Spine of a walking robot's hip box; it joins the leg to the vertical hip spindle. Two a year.

Datum: the leg's front pivot; y rearward, z up, x sideways.
- Side boards lie against both sides, 28 mm apart, from y = −67 to 108. Their 3.5 mm screws enter at (y, z) = (−52, 4) and (80, 10).
- A 10 mm pivot sleeve crosses at the datum.
- A 12 mm lid is glued on top at z = 22, with 3.5 mm screws at y = −34 and 54.
- A vertical 12 mm spindle bush passes through lid and part at y = 14.
- An 8 × 40 mm stop pin at y = 94 stands 12 mm above the lid.
- A 4 × 15 mm screw eye hangs underneath at x = 5, y = −20, and is pulled down with 80 N.
- A cord drum and a tie bolt lie below z = −29.
- Load on one foot: 196 N vertical and 15 N·m sideways at the bush.
- Indoors, with changing humidity.

The bush's sideways moment governs, so I want solid timber round it, not a built-up box. I saw it from planed pine, grain fore and aft, and drill it in a jig.

It fills the 28 mm between the boards and runs their full 175 mm, so both get a long seat. Its height is 36 mm, from z = 22 to −14, which leaves 15 mm above the drum. With the lid, the bush then has 48 mm of wood: 6 × 15,000 / (12 × 48²) = 3.3 N/mm². That is near what pine takes across the grain, so the lid has to share the load.

The sleeve hole is 10.1 mm and the bush hole 12.1 mm, both for gluing. Only 2.9 mm of wood remains between them, hence the jig. The pin goes 16 mm deep. Screws get 2.5 mm pilots and the eye a 2.8 mm one, so that the wood doesn't split.

The model, in FreeCAD:

```python
"""Hip core. The origin is at mid-height, 4 mm above the leg's front pivot."""

import FreeCAD as App
import Part
from FreeCAD import Vector

X = Vector(1, 0, 0)
Z = Vector(0, 0, 1)
STRIP = 28
LATH = 12
EASE = 1  # radius of a planed edge
LONG_SLEEVE_HOLE = 10.1
TUBE_HOLE = 12.1
PILOT = {2.9: 2.1, 3: 2.1, 3.5: 2.5, 4: 2.8, 5: 3.5}  # by the screw's diameter
EYE_WIRE = 4
EYE_THREAD = 15
HIP_PIVOT_Y = -14
BUNGEE_X = 5
HIP_NOSE = -67
HIP_TAIL = 108
HIP_HIGH = 22
HIP_CORE_H = 36
HIP_SCREWS, HIP_TOP_SCREWS, HIP_EYE = [(-52, 4), (80, 10)], (-34, 54), -20
STOP_PIN_HOLE = 8.1
STOP_PIN_L = 40
STOP_PIN_AT = 80
STOP_PIN_UP = 12


def timber(w, h, start, end, ease=EASE):
    """A planed length along Y; w lies along Z, h along X."""
    box = Part.makeBox(h, end - start, w, Vector(-h / 2, start, -w / 2))
    long_edges = [e for e in box.Edges if abs(e.BoundBox.YLength - (end - start)) < 0.01]
    return box.makeFillet(ease, long_edges)


def drill(points, face, d, depth=None):
    """Holes square to a face: through or blind."""
    if depth is None:
        return [Part.makeCylinder(d / 2, 2 * HIP_CORE_H, Vector(*p) + face * HIP_CORE_H, -face) for p in points]
    return [Part.makeCylinder(d / 2, depth, Vector(*p), -face) for p in points]


def eye_pilots(points, face):
    """Pilot holes for screw eyes."""
    return drill(points, face, PILOT[EYE_WIRE], EYE_THREAD + 1)


middle = HIP_HIGH - HIP_CORE_H / 2
part = timber(HIP_CORE_H, STRIP, HIP_NOSE, HIP_TAIL)
holes = drill([(0, 0, -middle)], X, LONG_SLEEVE_HOLE)
holes += drill([(0, y, z - middle) for y, z in HIP_SCREWS], X, PILOT[3.5])
holes += drill([(0, -HIP_PIVOT_Y, 0)], Z, TUBE_HOLE)
holes += drill([(0, y, HIP_CORE_H / 2) for y in HIP_TOP_SCREWS], Z, PILOT[3.5], 16)
holes += drill([(0, STOP_PIN_AT - HIP_PIVOT_Y, HIP_CORE_H / 2)], Z, STOP_PIN_HOLE, STOP_PIN_L - STOP_PIN_UP - LATH)
holes += eye_pilots([(BUNGEE_X, HIP_EYE, -HIP_CORE_H / 2)], -Z)

result = part.cut(holes)
Part.show(result)
```
